Rain and spray must not get under the neck ring of a floating decoy and through the window below it. Please design the static seal.

The window is in a flat HDPE deck: 35 × 16 mm with 3 mm corners. Take its centre as datum. The ring above is flat acetal, held parallel at a fixed gap of 1.3 mm by four round spacers on its underside, 6 mm across, at x = −13.6 and 2.4 and y = ±15. The ring's screws pass through the spacers. They are thread-formed into blind holes in the deck's plastic, so the seal must not load them much.

A servo drops through the window, so nothing may overhang it. The seal should stay in place by itself while the ring is lowered. It sees frost, sun-warmed plastic and no movement. 2,000 a year.

Closed-cell EPDM sponge suits a fixed gap and weak screws: it seals at low pressure and takes up small errors in both faces. A 2 mm sheet squeezed to 1.3 mm is compressed by 35 %.

The inner edge follows the window exactly. The band is 4 mm wide all round, which makes the outside 43 × 24 mm with 7 mm corners. Its long sides then lie at y = ±12, just where the spacers' inner edges stand.

The sheet has a self-adhesive back, so that the band is stuck to the deck round the window before the ring is lowered. The spacers couldn't hold a plain band: they come down with the ring and reach it only at the end, after the servo has passed through, and lengthwise they don't hold it at all. The adhesive is a rubber-based one, as common acrylic ones grip HDPE poorly, and it has to hold only until the ring is screwed down. The band is laid round a hand-held plug that fills the window, because one stuck down too far to a side would be caught under the spacers.

The screws stay outside the band, so no screw hole has to be sealed and the gasket needs no holes. A flat outline of one thickness is cut from sheet on a steel-rule die, which costs little for 2,000 pieces.

CAD program (build123d, mm):

```python
"""Neck gasket. A narrow band round the deck's window, stuck to the deck by its self-adhesive underside; the screws stand outside it. The window's centre lies at x = 5.6, as x = 0 is the neck's axis."""

from build123d import *

GASKET = 2
WINDOW_LONG, WINDOW_WIDE, WINDOW_ROUND, NECK_GASKET_WIDE = 35, 16, 3, 4  # the servo drops in through this window
SERVO_X = 5.6


def neck_window(grow=0.0):
    with BuildSketch() as window:
        with Locations((SERVO_X, 0)):
            RectangleRounded(WINDOW_LONG + 2 * grow, WINDOW_WIDE + 2 * grow, WINDOW_ROUND + grow)
    return window.sketch


with BuildPart() as gasket:
    with BuildSketch():
        add(neck_window(NECK_GASKET_WIDE))
        add(neck_window(), mode=Mode.SUBTRACT)
    extrude(amount=GASKET)

result = gasket.part
```
